- Vertical hanger between a robot's main deck and the low shelf that carries its battery; it also keeps the wiring tidy.
- Datum: paper on the centre line; z up, widths measured from the centre.
- Deck: 3 mm thick, top at z 34, with a slot 78.2 long and 2.91 wide. The plate goes in from above.
- Shelf: 3 mm thick, mid-height z 12.5. Its tongue, 35 wide, arrives from behind and brings up to 20 N down.
- Wiring: two bundles of five 1 mm motor wires, one each side, and three servo wires on the right, all with spare length to take up. They run forward below the shelf.
- Two 1.3 mm battery wires pass on the left, 32.5 out at z 22, and must not pull on their plug.
- The plate must stay clear of the paper. Children fit it by hand. 3,000 a year.

This plate hangs rather than stands. A head 86.6 mm wide rests on the deck, 4.2 mm beyond each end of the slot, and the foot stays 3.5 mm above the paper.

The shelf's tongue enters a slot 2.91 mm high and lies on two ledges, each 3 mm long. Between them the plate is open to the bottom, so the wires can pass under the shelf. Each ledge takes 10 N. The narrowest neck beside it is 5.4 mm wide and sees 10 N x 4.2 mm = 42 N mm, or about 3 MPa in bending. That is light work for 3 mm MDF, and a laser cuts the whole shape flat.

Spare cable winds round two side hooks, formed by slots 16 mm deep and 3.4 mm high. A 1.2 mm barb at each mouth keeps the wires in. The battery wires press into a slit of 1.0 mm, 0.3 mm under their 1.3 mm. Such wire varies by about 0.1 mm, so in a slit of 1.25 mm a thin one of 1.2 mm would lie loose and a tug would reach the plug. The 1.0 mm slit squeezes even that wire by 0.2 mm.

The model, in FreeCAD:

```python
"""Back plate, drawn flat as seen from the robot's front: x to the robot's left, y up from the paper, thickness along z.

The base is the deck, the rear base the shelf.
"""

import FreeCAD as App
import Part
from FreeCAD import Vector

T = 3  # white-faced MDF
GRIP = 0.09  # fixed slots are this much tight
LEAD_PINCH = 0.3  # the slit for the battery's wires is this much tight, as their diameter varies by 0.1
SLOT = T - GRIP
END_PLAY = 0.2  # along a tab
SHAFT_OFFSET = 8
WHEEL_D = 81
AXLE_Z = WHEEL_D / 2
BASE_MID = AXLE_Z - SHAFT_OFFSET
BASE_TOP = BASE_MID + T / 2
REAR_Z = 11  # underside of the rear base
REAR_MID = REAR_Z + T / 2
KEY_HALF = 17.5
LEDGE = 3
BACK_HALF, BACK_HEAD_HALF, BACK_HEAD_H, BACK_FOOT_Z = 39, 43.3, 3, 3.5
CABLE_HOOK_Z, CABLE_HOOK_H, CABLE_HOOK_L, BARB = 9.6, 3.4, 16, (2.5, 1.2)
LEAD_D, LEAD_GRIP_Y, LEAD_GRIP_Z = 1.3, -32.5, 22  # the battery's two wires, and the slit that grips them


def prism(points):
    """A closed outline in x and y, extruded to the plate's thickness."""
    wire = Part.makePolygon([Vector(x, y, 0) for x, y in points + points[:1]])
    return Part.Face(wire).extrude(Vector(0, 0, T))


notch, hook_floor, grip = KEY_HALF + END_PLAY / 2, CABLE_HOOK_Z - CABLE_HOOK_H / 2, (LEAD_D - LEAD_PINCH) / 2
half = [
    # Slot for the rear base's tongue; the cables pass between the ledges under it
    (notch, REAR_MID + SLOT / 2),
    (notch, REAR_MID - SLOT / 2),
    (notch - LEDGE, REAR_MID - SLOT / 2),
    (notch - LEDGE, BACK_FOOT_Z + 1),
    (notch - LEDGE + 1, BACK_FOOT_Z),
    (BACK_HALF - 1, BACK_FOOT_Z),
    (BACK_HALF, BACK_FOOT_Z + 1),
    # Cable hook with its barb
    (BACK_HALF, hook_floor + BARB[1]),
    (BACK_HALF - BARB[0], hook_floor + BARB[1]),
    (BACK_HALF - BARB[0], hook_floor),
    (BACK_HALF - CABLE_HOOK_L, hook_floor),
    (BACK_HALF - CABLE_HOOK_L, hook_floor + CABLE_HOOK_H),
    (BACK_HALF, hook_floor + CABLE_HOOK_H),
    # Head
    (BACK_HALF, BASE_TOP),
    (BACK_HEAD_HALF, BASE_TOP),
    (BACK_HEAD_HALF, BASE_TOP + BACK_HEAD_H),
]
plate = prism(half + [(-x, y) for x, y in reversed(half)])

# Slit that grips the battery's wires
slit_end = -LEAD_GRIP_Y - LEAD_D - END_PLAY
slit = prism([
    (slit_end, LEAD_GRIP_Z - grip),
    (BACK_HALF - 0.6, LEAD_GRIP_Z - grip),
    (BACK_HALF, LEAD_GRIP_Z - grip - 0.6),
    (BACK_HALF, LEAD_GRIP_Z + grip + 0.6),
    (BACK_HALF - 0.6, LEAD_GRIP_Z + grip),
    (slit_end, LEAD_GRIP_Z + grip),
])

result = plate.cut(slit)
Part.show(result)
```
